A drone's electronics are reached through a 210 mm wide octagonal opening in its flat top plate, and this piece closes that opening in flight against dust and splashes. From the opening's centre on the plate's upper face, four posts with M3 threads stand at x and y = ±94.8 mm, 9.5 mm high. Equipment rises up to 20 mm above the plate anywhere within the opening, and screw heads on the plate begin at y = ±124 mm. It sees sun, wind and handling but no flight load, and must come off from above with one hex key. 200 are needed a year.

A light, weatherproof shell at 200 a year suits vacuum forming: one simple tool, no hardened mould. ASA stands sunlight. A 1.2 mm sheet is taken to thin to about 1 mm.

The base is 238 mm across, inside the screw heads. All walls lean 3° so that the shell leaves its tool, and outside edges are rounded. A skirt 10.5 mm high steps in by 4.5 mm to the upper walls. At the four corners the step widens to a ledge of about 11 mm, which rests on the posts and takes a 3.4 mm hole and a screw head, reached from above.

The rim ends 0.2 mm above the plate, so the screws clamp the ledges on the posts and not the rim on the plate. The roof peaks at 35 mm and falls in three shallow facets, which shed water and stiffen the thin sheet. At the opening's lowest corner about 24 mm stays free inside.

CAD program (CadQuery, mm):

```python
"""Cover."""

import math
import cadquery as cq

CLEAR = {3: 3.4, 4: 4.5}
COVER_W = 238
COVER_CORNER = 49
COVER_H = 35
COVER_WALL = 1
COVER_GAP = 0.2
SKIRT_H, SKIRT_STEP, COVER_DRAFT, COVER_EDGE = 10.5, 4.5, 3, 2.2
ROOF_FALL, ROOF_SIDE_FALL = 0.035, 0.08
SKIRT_CORNER, COVER_SCREW_AT = 40, 134  # the skirt's corners stand out as ledges for the upright screws


def four(x, y):
    return [(sx * x, sy * y) for sx in (-1, 1) for sy in (-1, 1)]


COVER_HOLES = four(COVER_SCREW_AT / math.sqrt(2), COVER_SCREW_AT / math.sqrt(2))


def octagon(width, corner, z=0):
    a = width / 2
    b = a - corner
    points = [(a, -b), (a, b), (b, a), (-b, a), (-a, b), (-a, -b), (-b, -a), (b, -a)]
    return cq.Workplane("XY", origin=(0, 0, z)).polyline(points).close()


def cover_body(inset, below=0):
    """The cover's solid form, an inset inside its skin: a skirt, a step, leaning walls and a roof of three facets."""
    slope = math.tan(math.radians(COVER_DRAFT))

    def plan(step, corner=COVER_CORNER):
        return octagon(COVER_W - 2 * step, corner - step * (2 - math.sqrt(2)), -below)

    dome = plan(inset + SKIRT_STEP - below * slope).extrude(COVER_H + below, taper=COVER_DRAFT)
    for normal in ((ROOF_FALL, ROOF_FALL, 1), (ROOF_FALL, -ROOF_SIDE_FALL, 1), (-ROOF_SIDE_FALL, ROOF_FALL, 1)):
        roof = cq.Plane(origin=(0, 0, COVER_H - inset), xDir=(1, 0, -normal[0]), normal=normal)
        dome = dome.cut(cq.Workplane(roof).rect(2 * COVER_W, 2 * COVER_W).extrude(2 * COVER_H))
    dome = dome.edges().filter(lambda e: e.BoundingBox().zlen > SKIRT_H).fillet(5 - inset)
    dome = (
        dome.edges()
        .filter(
            lambda e: e.BoundingBox().zmin > SKIRT_H
            and min(math.hypot(v.X, v.Y) for v in e.Vertices()) > COVER_W / 4
        )
        .fillet(COVER_EDGE - inset)
    )

    skirt = (
        plan(inset - below * slope, SKIRT_CORNER)
        .extrude(SKIRT_H - inset + below, taper=COVER_DRAFT)
        .edges()
        .filter(lambda e: e.BoundingBox().zlen > 1)
        .fillet(5 + SKIRT_STEP - inset)
        .faces(">Z")
        .edges()
        .fillet(COVER_EDGE - inset)
    )
    return skirt.union(dome)


gap = cq.Workplane("XY", origin=(0, 0, COVER_GAP)).rect(2 * COVER_W, 2 * COVER_W).extrude(-COVER_H)
holes = (
    cq.Workplane("XY", origin=(0, 0, SKIRT_H))
    .pushPoints(COVER_HOLES)
    .circle(CLEAR[3] / 2)
    .extrude(-COVER_WALL)
)

result = cover_body(0).cut(cover_body(COVER_WALL, 1)).cut(gap).cut(holes)
```
